Design the plate that joins four tube wells to their heating and cooling. Measured from the centre of its underside, the wells stand at (±18.75, ±22); each has an M20 x 1 foot 9 mm long under a 34 mm shoulder. Against the underside press four 20 x 20 mm Peltier modules at (±20, ±22), with a foil heater in the cross between them. Six M3 screws come from below at X = 0 and ±33.5, Y = ±22. They pull 250 N each and reach 9 mm up, inside 6.1 mm sleeves that enter the plate by 2 mm and take its side load. A knock may push 100 N sideways, 87.5 mm up. A thermal switch, 20 x 7 x 3.6 mm, and a 3 x 20 mm sensor must read the plate's temperature, and their leads go down past its left and right sides. Foam around it leaves 77 x 73 mm. It works from 4 to 80 °C; the yearly need is 600.

Heat has to spread sideways from heater and modules to the wells, so the plate is 6061-T6, milled to 76 x 72 x 12 mm.

The thickness follows from the sockets. They are 9.5 mm deep, so a 9 mm foot never bottoms before its shoulder seats, and 2.5 mm of metal stays below. The wells therefore don't break the face that modules and heater need flat.

The M3 threads start above dowel holes 6.2 mm wide and 2.5 deep. The screws engage 9 − 2.5 = 6.5 mm, over two diameters. The sleeves have 0.1 mm of play in the dowel holes, which locates the plate.

The switch lies in a bed 8 mm wide and 4 deep, sunk between the wells. The sensor's 3.1 mm hole runs 20 mm in from the other side at mid-thickness. Notches 12 mm wide in both sides let the leads go down within the outline.

CAD program (CadQuery, mm):

```python
"""Core plate."""

import cadquery as cq

WELL_PITCH = (37.5, 44)
SPIGOT_D = 20
SPIGOT_PITCH = 1
PLATE, PLATE_R = (76, 72, 12), 4
SOCKET_DEPTH, SOCKET_THREAD = 9.5, 8  # blind, so that the underside is one flat face
PELTIER_PITCH = (40, WELL_PITCH[1])
NOTCH_W, NOTCH_X, NOTCH_R = 12, 30, 3.5  # in each side: the leads go down here, inside the jacket
BED_W, BED_DEPTH = 8, 4
SENSOR_HOLE_D = 3.1
SENSOR_DEPTH = 20
STACK_X = 33.5
STACK = [(i * STACK_X, j * PELTIER_PITCH[1] / 2) for j in (-1, 1) for i in (-1, 0, 1)]
DOWEL_HOLE_D = 6.2
DOWEL_HOLE_DEPTH = 2.5


def corners(pitch):
    """Front left, front right, rear left, rear right."""
    return [(i * pitch[0] / 2, j * pitch[1] / 2) for j in (-1, 1) for i in (-1, 1)]


notches = (
    cq.Workplane("XY")
    .pushPoints([(-NOTCH_X - NOTCH_W, 0), (NOTCH_X + NOTCH_W, 0)])
    .rect(2 * NOTCH_W, NOTCH_W)
    .extrude(PLATE[2])
    .edges("|Z")
    .fillet(NOTCH_R)
)

plate = (
    cq.Workplane("XY")
    .box(*PLATE, centered=(True, True, False))
    .edges("|Z")
    .fillet(PLATE_R)
    .cut(notches)
)
plate = (
    plate.faces(">Z")
    .workplane(origin=(0, 0, PLATE[2]))
    .pushPoints(corners(WELL_PITCH))
    .cboreHole(SPIGOT_D - SPIGOT_PITCH, SPIGOT_D, SOCKET_THREAD, SOCKET_DEPTH)
)
plate = (
    plate.faces("<Z")
    .workplane(origin=(0, 0, 0))
    .pushPoints(STACK)
    .cboreHole(3, DOWEL_HOLE_D, DOWEL_HOLE_DEPTH)  # M3
)

# Bed of the cut-out, open to the left notch
bed = (
    cq.Workplane("XY", origin=(-PLATE[0] / 4, 0, PLATE[2]))
    .slot2D(PLATE[0] / 2, BED_W)
    .extrude(-BED_DEPTH)
)
sensor_hole = (
    cq.Workplane("YZ", origin=(NOTCH_X, 0, PLATE[2] / 2))
    .circle(SENSOR_HOLE_D / 2)
    .extrude(-SENSOR_DEPTH)
)

result = plate.cut(bed).cut(sensor_hole)
```
